This wheel takes the third reduction in a servo and passes it to the last pinion, on whose axis it sits. Depths are measured downward from the thrust face above that pinion.

- Driving pinion: 12 teeth, module 0.3, 20 degrees, shift +0.3, 9.15 mm away, full teeth from 0.45 to 2.7 mm deep. Ratio about 4.1 to 1.
- The last pinion has 16 teeth, module 0.3, 20 degrees, shift +0.3, each thinned by 0.015 mm for backlash; its upper end is 0.2 mm deep. Its teeth can be shortened to 5.0 mm across where the wheel sits.
- A larger output wheel turns beneath, its top 2.65 mm deep.
- The output shaft, 6.4 mm across, runs past with its axis 10.95 mm away.
- 1.1 N m at stall for moments, a quarter of that for good; 290 rpm, to and fro through 1.75 turns at most, greased.
- 20,000 a year.

The output shaft limits the wheel's radius to 10.95 − 3.2 = 7.75 mm. With 49 teeth and a shift of −0.3 the tips reach 7.56 mm, which clears it by 0.19. 49 has no factor in common with 12, but that doesn't spread the wear here: in 1.75 turns to and fro, each of the wheel's teeth meets only one or two of the pinion's, and wear gathers where the servo works most.

At stall the teeth carry 1.1 N m / 7.35 mm = 150 N. Over 2.0 mm of face that is about 150/(2.0 x 0.3 x 0.4) = 620 MPa. Brass would yield at half of it, so the wheel is 42CrMo4, hobbed, hardened and ground flat; the brass colour is plating. The thickness of 2.0 mm leaves 0.35 mm above the output wheel.

The hole is notched for the last pinion's sixteen teeth, 0.2 mm deep, and is a press fit on their tips, which centre it. The notches carry 1.1 N m at about 70 MPa.

CAD program (CadQuery, mm):

```python
"""Wheel of the third reduction. z = 0 is its underside, 2.3 mm below the thrust face, and z runs upward."""

import math
import cadquery as cq

PRESSURE_ANGLE = 20


class Gear:
    def __init__(self, teeth, module, shift, backlash=0.025):
        self.teeth = teeth
        self.module = module
        self.shift = shift
        self.backlash = backlash


WHEEL_3 = Gear(49, 0.3, -0.3)
PINION_3 = Gear(16, 0.3, 0.3, 0.015)
WHEEL_3_T = 2.0
SEAT_3 = 5.0
SERRATION = 0.2
PRESS = 0.03


def polar(r, angle):
    return (r * math.cos(math.radians(angle)), r * math.sin(math.radians(angle)))


def tip_r(gear):
    return gear.module * (gear.teeth / 2 + 1 + gear.shift)


def root_r(gear):
    return tip_r(gear) - 2.25 * gear.module


def base_r(gear):
    return gear.module * gear.teeth / 2 * math.cos(math.radians(PRESSURE_ANGLE))


def half_tooth(gear, r):
    """Half the angle of an involute tooth at radius r."""
    alpha, beta = math.radians(PRESSURE_ANGLE), math.acos(base_r(gear) / max(r, base_r(gear)))
    thick = gear.module * (math.pi / 2 + 2 * gear.shift * math.tan(alpha)) - gear.backlash
    return math.degrees(thick / (gear.module * gear.teeth) + math.tan(alpha) - alpha - math.tan(beta) + beta)


def tooth_gaps(gear, thickness):
    """All the gaps of a gear whose first tooth points along +x."""
    pitch, root, start = 360 / gear.teeth, root_r(gear), max(root_r(gear), base_r(gear))
    radii = [start + (tip_r(gear) + 0.01 - start) * share for share in (0, 0.1, 0.3, 0.6, 1)]
    near = [polar(r, half_tooth(gear, r)) for r in radii]
    far = [polar(r, pitch - half_tooth(gear, r)) for r in radii]
    feet = [polar(root, half_tooth(gear, root)), polar(root, pitch - half_tooth(gear, root))]
    outline = (
        cq.Workplane("XY")
        .moveTo(*near[0])
        .spline(near[1:], includeCurrent=True)
        .lineTo(*polar(tip_r(gear) + 0.3, pitch / 2))
        .lineTo(*far[-1])
        .spline(far[-2::-1], includeCurrent=True)
    )
    if start > root:
        outline = outline.lineTo(*feet[1]).lineTo(*feet[0])
    gap = outline.close().extrude(thickness).val()
    return (
        cq.Workplane("XY")
        .polarArray(0, 0, 360, gear.teeth)
        .eachpoint(lambda loc: gap.moved(loc))
    )


def wheel_hole(pinion, seat):
    """Corners of a wheel's hole, which is notched for the shortened teeth of its pinion."""
    inner, outer = seat / 2 - SERRATION, (seat - PRESS) / 2
    return [polar(r, k * 360 / pinion.teeth + side * half_tooth(pinion, r))
            for k in range(pinion.teeth) for r, side in ((inner, -1), (outer, -1), (outer, 1), (inner, 1))]


def wheel_hole_outline(pinion, seat):
    """The notches' floors are arcs, which centre the wheel on the teeth's tips."""
    corners = wheel_hole(pinion, seat)
    hole = cq.Workplane("XY").moveTo(*corners[0])
    for k, end in enumerate(corners[1:] + corners[:1]):
        if k % 2:
            hole = hole.radiusArc(end, -math.hypot(*end))
        else:
            hole = hole.lineTo(*end)
    return hole.close()


gear = WHEEL_3
thickness = WHEEL_3_T
pinion_gear = PINION_3
seat = SEAT_3

wheel = (
    cq.Workplane("XY")
    .circle(tip_r(gear))
    .extrude(thickness)
    .cut(wheel_hole_outline(pinion_gear, seat).extrude(thickness))
    .cut(tooth_gaps(gear, thickness))
)

result = wheel
```
